A small yoke hangs from a greased 11.4 mm ball, and this part is the fixed upper half of that pivot. With the ball's centre as datum and y across the rig, an arm's underside is 7.1 mm above, with a pocket 13.2 mm in diameter, 2 mm deep, and a flat 5.7 mm from the axis toward +y. The ball must pitch about y by up to 24° and roll about the fore-and-aft axis by 23°, but turn about the vertical by no more than 2°; for that it has a groove 2.9 mm wide over its crown, in the plane across the rig, with its floor 4.3 mm from the centre and its ends 38° below the equator. A ring nut with a right-handed 15 x 2 mm thread, bored 13.8 mm, carries the ball and must stop at the level of its centre; for 0.9 mm below that level it leaves a round space 11.4 mm wide. At stall in mid-travel the pivot takes 27 N up or down; 100 a year.

The cup is a half-round bore with 0.2 mm of radial play. It is set so that 0.4 mm stays free over the crown while the ball rests on its nut. The cup ends level with the ball's centre, and that rim is the nut's stop.

Two lugs, 2.6 mm wide, stand in the cup on the y axis and run in the ball's groove. They leave 0.15 mm a side, about 1.6° of turn. They are round where the groove bears, so the ball can pitch about them. Above, each grows from the cup's wall as a ridge with flanks 30° from upright, more than the 24° of pitch.

It is a fine PETG print, standing on its spigot with the cup upward. Thread and lugs then build without supports. The wall is only 0.6 mm at the rim.

The 13 mm spigot is glued into the arm. Its flat sets the lugs' direction and takes the nut's tightening torque.

The model, in build123d:

```python
"""Pivot socket. Origin: the ball's centre. The cup opens downward, and its two lugs keep the ball from yawing."""

import math
from build123d import *

ON_BASE = (Align.CENTER, Align.CENTER, Align.MIN)
RUN_GAP = 0.2  # radial, in ball seats
LEAD_IN = 0.4
OVERCUT = 0.1  # how far a shape reaches into the one it meets
ARM_Z = 81.8  # underside
PIVOT_Z = 74.7
BALL_D = 11.4
THREAD_D = 15
THREAD_ROOT = 13.2
THREAD_PITCH = 2
THREAD_CREST = 0.3
THREAD_FLANK = (THREAD_PITCH - 2 * THREAD_CREST) / (THREAD_D - THREAD_ROOT)  # rise for each mm of depth
THREAD_CHAMFER = 0.8
SPIGOT_D = 13  # socket into the arm
SPIGOT_H = 2
SPIGOT_FLAT = 5.6  # from the axis
CROWN_GAP = 0.4  # over the ball, with the nut tight on the socket's rim
LUG_D = 2.6  # two lugs in the cup, on the pitch axis
LUG_Y = 4.5  # their inner faces, from the ball's centre
LUG_DROP = 0.9  # below the rim, where their curve is the groove's lead-in
LUG_FLANK = 30  # degrees from upright, more than the yoke pitches


def thread_turn(play=0.0):
    """One right-handed turn of the pivot's thread, centred on z = 0 where it starts; play widens it for the nut."""
    root, crest = THREAD_ROOT / 2 + play - OVERCUT, THREAD_D / 2 + play
    base = THREAD_CREST / 2 + THREAD_FLANK * (crest - root)
    with BuildPart() as turn:
        with BuildLine():
            path = Helix(THREAD_PITCH, THREAD_PITCH, root)
        with BuildSketch(Plane.XZ):
            Polygon((root, -base), (crest, -THREAD_CREST / 2), (crest, THREAD_CREST / 2), (root, base), align=None)
        sweep(path=path, is_frenet=True)
    return turn.part


def threaded_rod(play=0.0):
    """A length of the pivot's thread, longer than socket and nut at both ends."""
    turn, turns = thread_turn(play), 6
    with BuildPart() as rod:
        with Locations((0, 0, -2 * THREAD_PITCH)):
            Cylinder(THREAD_ROOT / 2 + play, (turns + 2) * THREAD_PITCH, rotation=(0, 0, 45), align=ON_BASE)
        with Locations(*[(0, 0, (k - 1) * THREAD_PITCH) for k in range(turns)]):
            add(turn)
    return rod.part


spigot, outside, height = SPIGOT_D / 2, THREAD_D / 2 + OVERCUT, ARM_Z - PIVOT_Z
top, thread = height + SPIGOT_H, threaded_rod()
cup, lug, flank = BALL_D / 2 + RUN_GAP, LUG_D / 2, math.radians(LUG_FLANK)
cheek, sole = (lug * math.cos(flank), lug * math.sin(flank)), (math.sqrt(lug**2 - LUG_DROP**2), -LUG_DROP)
with BuildPart() as socket:
    add(thread)
    with BuildSketch(Plane.XZ):  # rim, thread chamfers and spigot
        Polygon((0, 0), (spigot, 0), (outside, THREAD_CHAMFER), (outside, height - THREAD_CHAMFER), (spigot, height), (spigot, top - LEAD_IN), (spigot - LEAD_IN, top), (0, top), align=None)
    revolve(axis=Axis.Z, mode=Mode.INTERSECT)
    with Locations((0, SPIGOT_FLAT, height)):  # flat that takes the nut's torque
        Box(THREAD_D, THREAD_D, SPIGOT_H, align=(Align.CENTER, Align.MIN, Align.MIN), mode=Mode.SUBTRACT)
    with BuildSketch(Plane.XZ):  # cup
        with Locations((0, CROWN_GAP - RUN_GAP)):
            Circle(cup)
            Rectangle(2 * cup, cup, align=(Align.CENTER, Align.MAX))
        split(bisect_by=Plane.YZ)
    revolve(axis=Axis.Z, mode=Mode.SUBTRACT)
    with BuildPart():  # lugs: round where the groove bears, with a ridge above that grows out of the cup's wall
        with BuildSketch(Plane.XZ.offset(LUG_Y)):
            with BuildLine():
                Line((0, lug / math.sin(flank)), cheek)
                ThreePointArc(cheek, (lug, 0), sole)
                Line(sole, (0, -LUG_DROP))
                mirror(about=Plane.YZ)
            make_face()
        extrude(amount=cup + OVERCUT - LUG_Y)
        with Locations((0, RUN_GAP - BALL_D / 2, 0)):  # below the rim they stay clear of the nut
            Box(BALL_D, BALL_D, BALL_D, align=(Align.CENTER, Align.MAX, Align.MAX), mode=Mode.SUBTRACT)
        mirror(about=Plane.XZ)

result = socket.part
```
